A solar module's aluminium frame is anodised, and this small part must pierce that skin to connect the frame electrically to the clamp that presses on it. It sits in the clamp's aluminium wing, whose flat underside is the datum. The hole there is 3 mm in diameter, goes right through and is countersunk at the datum to 4.4 mm at 90 degrees; the wing is only 2.7 mm thick at the hole's outer edge, and nothing may stick out on top. The part goes in from below and must stay in for 25 years outdoors. It should stand 0.3 to 0.8 mm proud of the datum. Up to 3 kN presses it against the frame until the wing itself seats. The yearly need is 4,000,000.

Piercing calls for a metal harder than the frame, and rain for one that doesn't rust: stainless 304, which hardens further as it is cold headed. At four million a year, heading from wire in one blow also wastes almost nothing.

The point is a cone 0.6 mm high on a 1.4 mm base, with a 0.2 mm flat at its tip. Sinking it fully takes about 1.5 mm² × 650 MPa = 1 kN, a third of what is available, so the wing can seat.

That thrust could push a plain pin up its hole. A countersunk head 4.4 mm across bears on about 8.1 mm² of wing, 123 MPa at 1 kN, and its face lies level with the underside. Above it a knurl 3.2 mm across grips the 3 mm hole, and a 0.6 mm cone down to 2.6 mm starts it straight. At 2.5 mm from head face to end, the pin stays inside the wing.

The model, in FreeCAD:

```python
"""Bonding pin."""

import FreeCAD as App
import Part
from FreeCAD import Vector

PIN_L = 2.5
PIN_D, PIN_END_D, PIN_LEAD = 3.2, 2.6, 0.6  # over the knurl, and the cone that starts it in its hole
PIN_HEAD_D = 4.4  # a countersunk head takes the thrust of the point
POINT_D, POINT_FLAT, POINT_H = 1.4, 0.2, 0.6  # pierces the frame's anodising


def pin_profile():
    """Radius and height from the point up. The head's face lies level with the wing's underside."""
    return [(0, -POINT_H), (POINT_FLAT / 2, -POINT_H), (POINT_D / 2, 0), (PIN_HEAD_D / 2, 0),
            (PIN_D / 2, (PIN_HEAD_D - PIN_D) / 2), (PIN_D / 2, PIN_L - PIN_LEAD),
            (PIN_END_D / 2, PIN_L), (0, PIN_L)]


points = [Vector(r, 0, z) for r, z in pin_profile()]
profile = Part.Face(Part.makePolygon(points + points[:1]))
pin = profile.revolve(Vector(0, 0, 0), Vector(0, 0, 1), 360)

result = pin
Part.show(result)
```
